Four of these carry and drive a 0.5 kg indoor robot over a bump 30 mm high; with one robot built, four is the whole need. Each sits on a gearmotor shaft 5.4 mm in diameter, 3.7 mm across its flats, against a 10 mm round hub behind it, and a screw with a 7 mm flange presses on its outer face. A rubber tread 1 mm thick is wrapped round the outside. Measured from the axle, the gearmotor reaches 12.75 mm down, and the deck's underside lies 11.25 mm up, with a slot for the wheel that begins 52 mm ahead. One wheel bears up to 3 N and takes 0.13 N m when its motor stalls.

The bump sets the least diameter: 2 × (30 + 12.75) = 85.5 mm. The deck's slot sets the upper limit, a radius of 53 mm. A disc of 98 mm makes 100 mm with its tread, which leaves 37 mm under the gearmotor and 3.3 mm to the slot's end.

It is laser-cut from 3 mm acrylic, as a flat shape without tooling. A rim 4 mm wide, three spokes 5 mm wide and a 10 mm hub that matches the one behind it keep it light. At stall each spoke takes a third of the torque, 43 N mm / 12.5 mm³ = 3.5 MPa, far below what acrylic bears. Acrylic cracks from sharp notches, so the corners between spokes, rim and hub have a 1 mm radius.

The bore follows the shaft's two flats with 0.1 mm of play, so it pushes on by hand. At its narrowest the hub keeps a wall of 2.25 mm round it.

The model, in FreeCAD:

```python
"""Wheel."""

import math
import FreeCAD as App
import Part
from FreeCAD import Vector

SHEET = 3  # black acrylic: deck, wheels, hub discs
CORNER_R = 1  # loaded inside corners of acrylic, and corners that a hand meets
WHEEL_D = 100
RIM_W, SPOKE_W, SPOKES, HUB_D = 5, 5, 3, 10  # the rim's width includes the tread
TREAD_T = 1
BORE_PLAY = 0.1  # the hub pushes onto the shaft's flats
TT_SHAFT = 5.4
TT_FLAT = 3.7


def flatted(diameter, flats, height):
    """A cylinder with two flats, square to y."""
    width = diameter + 1
    slab = Part.makeBox(width, flats, height, Vector(-width / 2, -flats / 2, 0))
    return Part.makeCylinder(diameter / 2, height).common(slab)


inside = WHEEL_D / 2 - RIM_W
rim = Part.makeCylinder(WHEEL_D / 2 - TREAD_T, SHEET).cut(Part.makeCylinder(inside, SHEET))
hub = Part.makeCylinder(HUB_D / 2, SHEET)
spoke = Part.makeBox(inside + 1, SPOKE_W, SHEET, Vector(0, -SPOKE_W / 2, 0))
spokes = [spoke.rotated(Vector(0, 0, 0), Vector(0, 0, 1), i * 360 / SPOKES) for i in range(SPOKES)]
wheel = rim.multiFuse([hub] + spokes).removeSplitter()

corners = [
    e for e in wheel.Edges
    if e.BoundBox.ZLength > SHEET / 2
    and math.hypot(e.CenterOfMass.x, e.CenterOfMass.y) < inside + 0.1
]
wheel = wheel.makeFillet(CORNER_R, corners)
wheel = wheel.cut(flatted(TT_SHAFT + BORE_PLAY, TT_FLAT + BORE_PLAY, SHEET))  # TT gearmotor shaft

result = wheel.removeSplitter()
Part.show(result)
```
